The drive wheel of a guided vehicle needs a rim to carry its rubber tread. All distances run outward from the tread's inner face.

- Tread: 45 mm wide, 176 mm outside, moulded and bonded onto a 130 mm seat, with a locking rib 25 mm wide and 2 mm high at mid-width.
- Axle: 20 mm, with a 6 × 6 × 16 mm key standing 2.5 mm proud.
- The rim is clamped between a 26 mm spacer at 17 mm and a 44 mm cap at 37 mm.
- A fixed bearing housing, 54 mm in diameter with a 42 mm bore in its end, reaches in to 18 mm.
- Load: 900 N on the tread, 35 N m on the key.
- Rental use, with kerb knocks and wet floors.
- 400 rims a year.

The bearing housing reaches 18 mm into the wheel, so the inner side is dished to 116 mm and the web starts at 21 mm. The web is 8 mm thick. A 38 mm neck runs back from it to the spacer at 17 mm and enters the housing's 42 mm bore with 2 mm all round.

Outside the web a 44 mm hub matches the cap and ends at 37 mm, 8 mm inside the rim's face, where knocks miss it. The bore is 20 mm long.

The key decides whether aluminium will do: 35 N m at 11.25 mm over 2.5 × 10 mm is about 125 MPa, roughly half the yield of 6061-T6. The tread seat is 7 mm thick, and 5 mm under the locking groove.

Turning gives the form. The eight 14 mm holes are milled, and the keyway is broached. Web corners are rounded to 3 mm.

The part in build123d (millimetres):

```python
"""Rim."""

import math
from build123d import *

LEAD = 0.5  # lead-in chamfer
TYRE_W = 45
WHEEL_OUT = 274
WHEEL_IN = WHEEL_OUT - TYRE_W
RIM_D, DISH_D, DISH_DEPTH, DISH_R = 130, 116, 16, 3
RIM_HOLES, RIM_HOLE_D, RIM_PCD, RIM_PHASE = 8, 14, 80, 19
HUB_D = 44
HUB_OUT = 266
WEB_T, NECK_D, TREAD_KEY = 8, 38, (25, 2)
AXLE_D = 20
KEY_W = 6
KEYWAY_TO = 12.8
BEARING_W = 12
SPACER_W = 5
BEARING_IN = 212
HUB_IN = BEARING_IN + 2 * (BEARING_W + SPACER_W)


def ring(pcd, count, phase=0):
    """Points evenly spaced on a pitch circle."""
    return [(pcd / 2 * math.cos(a), pcd / 2 * math.sin(a)) for a in (math.radians(phase + k * 360 / count) for k in range(count))]


CUT = Mode.SUBTRACT


def holes(points, d, depth, plane=Plane.XY, sink=None):
    """Flat-ended holes from the plane into the piece, with a 90 degree countersink if one is given."""
    with Locations(*[plane.location * Pos(*p) for p in points]):
        Cylinder(d / 2, depth, align=(Align.CENTER, Align.CENTER, Align.MAX), mode=CUT)
        if sink:
            Cone(d / 2, sink / 2, (sink - d) / 2, align=(Align.CENTER, Align.CENTER, Align.MAX), mode=CUT)


def block(xs, ys, zs, mode=Mode.ADD):
    """A box between two values of x, y and z."""
    with Locations((sum(xs) / 2, sum(ys) / 2, sum(zs) / 2)):
        Box(*(abs(b - a) for a, b in (xs, ys, zs)), mode=mode)


def both(size):
    return -size / 2, size / 2


def half_section(*points):
    """The sketch of a turned piece, from (radius, z) points."""
    with BuildSketch(Plane.XZ) as section:
        Polygon(*points, align=None)
    return section.sketch


def tread_key():
    """The groove in the rim that the tread locks into."""
    z0, z1, r = (TYRE_W - TREAD_KEY[0]) / 2, (TYRE_W + TREAD_KEY[0]) / 2, RIM_D / 2
    return half_section((r - TREAD_KEY[1], z0), (r, z0), (r, z1), (r - TREAD_KEY[1], z1))


web_out = TYRE_W - DISH_DEPTH
web_in, hub_in, hub_out = web_out - WEB_T, HUB_IN - WHEEL_IN, HUB_OUT - WHEEL_IN
with BuildPart() as rim:
    revolve(half_section((AXLE_D / 2, hub_in), (NECK_D / 2, hub_in), (NECK_D / 2, web_in), (DISH_D / 2, web_in), (DISH_D / 2, 0), (RIM_D / 2, 0), (RIM_D / 2, TYRE_W),
                         (DISH_D / 2, TYRE_W), (DISH_D / 2, web_out), (HUB_D / 2, web_out), (HUB_D / 2, hub_out), (AXLE_D / 2, hub_out)), Axis.Z)
    rounds = rim.edges().filter_by(GeomType.CIRCLE)
    fillet([e for e in rounds if round(e.arc_center.Z, 3) in (web_in, web_out)], DISH_R)
    chamfer([e for e in rim.edges().filter_by(GeomType.CIRCLE) if round(2 * e.radius, 3) == AXLE_D or round(2 * e.radius, 3) == DISH_D and round(e.arc_center.Z, 3) in (0, TYRE_W)], LEAD)
    revolve(tread_key(), Axis.Z, mode=CUT)
    holes(ring(RIM_PCD, RIM_HOLES, RIM_PHASE), RIM_HOLE_D, WEB_T, Plane.XY.offset(web_out))
    block(both(KEY_W), (0, KEYWAY_TO), (hub_in, hub_out), CUT)

result = rim.part
```
